In each cell of a water electrolyzer, this part fills a window 178.6 × 113.6 mm and 0.8 mm deep, between a flat titanium sheet below and a porous titanium sheet, 180 × 110 × 0.4 mm, above. Over the middle 175 mm of its length the window is 116 mm wide, which leaves room along both long sides for the water to spread. The part has to carry 450 A from one sheet to the other and hold up the porous sheet, which the cathode presses down with up to 6.5 MPa at proof, while 0.47 l/min of deionised water at up to 80 °C crosses from one long side to the other, both to wet the porous sheet and to cool. The part is diffusion-welded to both sheets. At 138 in a stack, 13,800 are needed a year.

Support, current and two water paths in 0.8 mm suggest corrugated foil: the grooves open upward feed the porous sheet, and those open downward cool. Titanium grade 2 withstands the wet oxygen.

The foil is 0.2 mm thick, with 94 waves at a pitch of 1.9 running across the short way. Flanks at 55° act as struts: 6.5 × 0.95 / (0.2 × sin 55°) = 38 MPa, leaving out bending at the crests. The outermost two flanks are cut off halfway down; the 186 that reach from sheet to sheet offer 186 × 0.2 × 113 = 4,200 mm², so the current density is only 0.11 A/mm².

At 13,800 a year it is sheared and pressed between punch and die, one wave after another, so that the foil can draw in: each 0.95 mm of length takes 1.18 mm of foil, and pressed all at once it would have to stretch by 24%, where grade 2 is sure of only 20%. The bends have an inner radius of about 0.4, two thicknesses, so the foil can take them. Trimmed to 178 × 113, the insert has 0.3 mm of play on every side; on the long sides only the window's corners hold it, and between them 1.5 mm stays open for the water.

The part in FreeCAD (millimetres):

```python
"""Flow insert. Corrugated foil: it carries the current and backs the porous layer against the hydrogen.
Water runs along y on both its sides: above it feeds the anode, below it cools."""

import FreeCAD as App
import Part
from FreeCAD import Vector
from math import cos, radians, sin, tan

CHANNEL_T = 0.8
INSERT_FOIL = 0.2
INSERT_L = 178
INSERT_W = 113
INSERT_WAVES, INSERT_PITCH, INSERT_SLOPE = 94, 1.9, 55
INSERT_RISE = INSERT_PITCH / 2 * tan(radians(INSERT_SLOPE))
INSERT_R = (INSERT_RISE - CHANNEL_T + INSERT_FOIL) / (2 / cos(radians(INSERT_SLOPE)) - 2)  # amid the foil; two thicknesses inside

end = INSERT_L / 2
c, s = cos(radians(INSERT_SLOPE)), sin(radians(INSERT_SLOPE))
flank = (INSERT_WAVES / 2 - 1 / 4) * INSERT_PITCH  # middle of the last slope
run = (end - flank) * c  # from there down the slope to the cut edge


def point(x, z):
    return Vector(x, -INSERT_W / 2, z)


def wave(side):
    """One skin of the foil from -x to +x: side 1 is the upper, -1 the lower. Gives its edges and both end points."""
    # the cut edges are square to the foil
    tip_x = flank + run * c + side * INSERT_FOIL / 2 * s
    tip_z = CHANNEL_T / 2 - run * s + side * INSERT_FOIL / 2 * c
    first, last = point(-tip_x, tip_z), point(tip_x, tip_z)
    edges, start = [], first
    for k in range(1 - INSERT_WAVES, INSERT_WAVES):
        up = 1 if (k + INSERT_WAVES) % 2 else -1  # crest or trough
        x = k * INSERT_PITCH / 2
        z = CHANNEL_T / 2 + up * ((CHANNEL_T - INSERT_FOIL) / 2 - INSERT_R)
        r = INSERT_R + up * side * INSERT_FOIL / 2
        a = point(x - r * s, z + up * r * c)
        b = point(x + r * s, z + up * r * c)
        edges.append(Part.LineSegment(start, a).toShape())
        edges.append(Part.Arc(a, point(x, z + up * r), b).toShape())
        start = b
    edges.append(Part.LineSegment(start, last).toShape())
    return edges, first, last


upper, upper_first, upper_last = wave(1)
lower, lower_first, lower_last = wave(-1)
profile = Part.Wire(
    upper
    + [Part.LineSegment(upper_last, lower_last).toShape()]
    + lower[::-1]
    + [Part.LineSegment(lower_first, upper_first).toShape()]
)

result = Part.Face(profile).extrude(Vector(0, INSERT_W, 0))
Part.show(result)
```
